While the setter turns the height adjustment of a crimping press, the ram must not turn with it, and in work its dies must stay in line; a key in the guide block, 300 a year, sees to both as the ram slides past by 14 mm a stroke. All distances count from the ram's axis: the ram has a radius of 17.5 mm and a keyway 6.05 mm wide with its floor at 14.5 mm, and the aluminium block has a 6 mm hole that widens to 8 mm at 30 mm. An M10 set screw closes the hole from the rear with its tip at 41 mm, and the key must come out that way, as nothing can push it from inside.

The key is a round pin with a head, because a round hole is simple to make in the block. Its shank is 5.96 mm thick, which leaves 0.09 mm in the keyway. At the ram's surface that is 0.09 / 17.5, or about 0.3° of turn.

How far the pin reaches in matters most. The head seats on the step at 30 mm, and a 15 mm shank then ends at 15 mm: 2.5 mm inside the ram, and 0.5 mm short of the keyway's floor, so the clamping screw can never press the pin against the ram.

The head is 7.8 mm across and 11 mm long, so it ends at 41 mm, where the set screw clamps it. An M4 thread in the head takes a screw to draw the pin out.

The ram rubs along the pin at every stroke, so I turn it from 42CrMo4, harden it through and grind the shank. A small undercut below the head gives the wheel room to run out, and the head sits flat.

The part in OpenSCAD (millimetres):

```openscad
// Ram key pin. Slides into the guide block until its head seats on z = 0; a screw in the head draws it out.

$fn = 96;

eps = 0.01;

RUN = 0.04;
END_PLAY = 0.2;
UNDERCUT_W = 1;  // where the wheel runs out at a ground shoulder
UNDERCUT_DEPTH = 0.2;
RAM_KEY_D = 6;
RAM_KEY_L = 15;
RAM_KEY_HEAD_D = 8;
RAM_KEY_HEAD_L = 11;
CHAMFER = 0.3;

// M4 thread in the head
TAP_D = 4;
TAP_PITCH = 0.7;
TAP_CORE_D = 3.3;
TAP_DEPTH = 5;

r = (RAM_KEY_D - RUN) / 2;
head = (RAM_KEY_HEAD_D - END_PLAY) / 2;

// Blind thread down from z = 0; the core hole runs three pitches further and ends in the drill's point.
module tap(d, core_d, depth, pitch) {
    core_depth = depth + 3 * pitch;
    point = core_d / 2 / tan(118 / 2);
    rotate_extrude()
        polygon([
            [0, eps],
            [0, -core_depth - point],
            [core_d / 2, -core_depth],
            [core_d / 2, -depth],
            [d / 2, -depth],
            [d / 2, eps]
        ]);
}

module pin() {
    rotate_extrude()
        polygon([
            [0, -RAM_KEY_L],
            [r - CHAMFER, -RAM_KEY_L],
            [r, CHAMFER - RAM_KEY_L],
            // undercut below the head
            [r, -UNDERCUT_W],
            [r - UNDERCUT_DEPTH, -UNDERCUT_W],
            [r - UNDERCUT_DEPTH, 0],
            [head, 0],
            [head, RAM_KEY_HEAD_L - CHAMFER],
            [head - CHAMFER, RAM_KEY_HEAD_L],
            [0, RAM_KEY_HEAD_L]
        ]);
}

difference() {
    pin();
    translate([0, 0, RAM_KEY_HEAD_L])
        tap(TAP_D, TAP_CORE_D, TAP_DEPTH, TAP_PITCH);
}
```
